Removed at every blade change, this loose flange presses a saw blade, 1.8 to 3.2 mm thick, against a fixed flange that grips between 48 and 78 mm diameter. Taking the fixed flange's rim face as datum, a 29.97 mm pilot stands 1.6 mm proud of it, the shaft's 22.03 mm seat ends at 7.5 mm, and an M22 thread follows, whose nut, 32 mm across flats, clamps with about 11 kN, or 24 kN if overtightened; the nut must never reach the end of the seat first, even with no blade fitted. The mounting plane lies 42 mm below the axis, to be cleared by 2 mm, and production is 3,000 a year.

The nut pushes near the bore and the plate pushes back at the rim, so the disc bends like a dished washer. I estimate 360 MPa with an overtightened nut, to be tested. That is too near the yield of plain carbon steel, so it is tempered 42CrMo4, turned from a slice of bar.

The rim grips from 48 to 78 mm, opposite the fixed ring, so the plate is squeezed and not bent. Inside it the face is dished 1.8 mm, which clears the 1.6 mm pilot with no blade fitted. The 8 mm thickness puts the nut's face 0.5 mm beyond the seat's end in that state.

A 22.1 mm bore slides on by hand with 0.07 mm of clearance. With a 3.2 mm plate only about 2 mm of it still sits on the seat, which I accept because the fixed flange centres the blade. Bore, dish and rim are finished in one chucking.

CAD program (OpenSCAD, mm):

```openscad
// Outer flange.

$fn = 180;

FLANGE_D = 78;
FLANGE_T = 8;
FLANGE_RIM_T = 5.5;
FLANGE_BACK_D = 60;
RELIEF_D = 48;
RELIEF_FLOOR_D = 32;
NOSE_HOLE_D = 22.1;  // slides on the shaft's seat
DISH_DEPTH = 1.8;  // clears the fixed flange's pilot
EDGE_BREAK = 0.3;

// A relieved disc with its gripping rim on x = 0 and its bevelled back toward +x,
// bored through, from a section of [radius, x] points.
module flange() {
    rotate([0, 90, 0])
        rotate_extrude()
            polygon([
                // relief and gripping rim
                [NOSE_HOLE_D / 2 + EDGE_BREAK, DISH_DEPTH],
                [RELIEF_FLOOR_D / 2, DISH_DEPTH],
                [RELIEF_D / 2, 0],
                [FLANGE_D / 2 - EDGE_BREAK, 0],
                [FLANGE_D / 2, EDGE_BREAK],
                // bevelled back
                [FLANGE_D / 2, FLANGE_RIM_T],
                [FLANGE_BACK_D / 2, FLANGE_T],
                // nose hole, chamfered at both ends
                [NOSE_HOLE_D / 2 + EDGE_BREAK, FLANGE_T],
                [NOSE_HOLE_D / 2, FLANGE_T - EDGE_BREAK],
                [NOSE_HOLE_D / 2, DISH_DEPTH + EDGE_BREAK]
            ]);
}

flange();
```
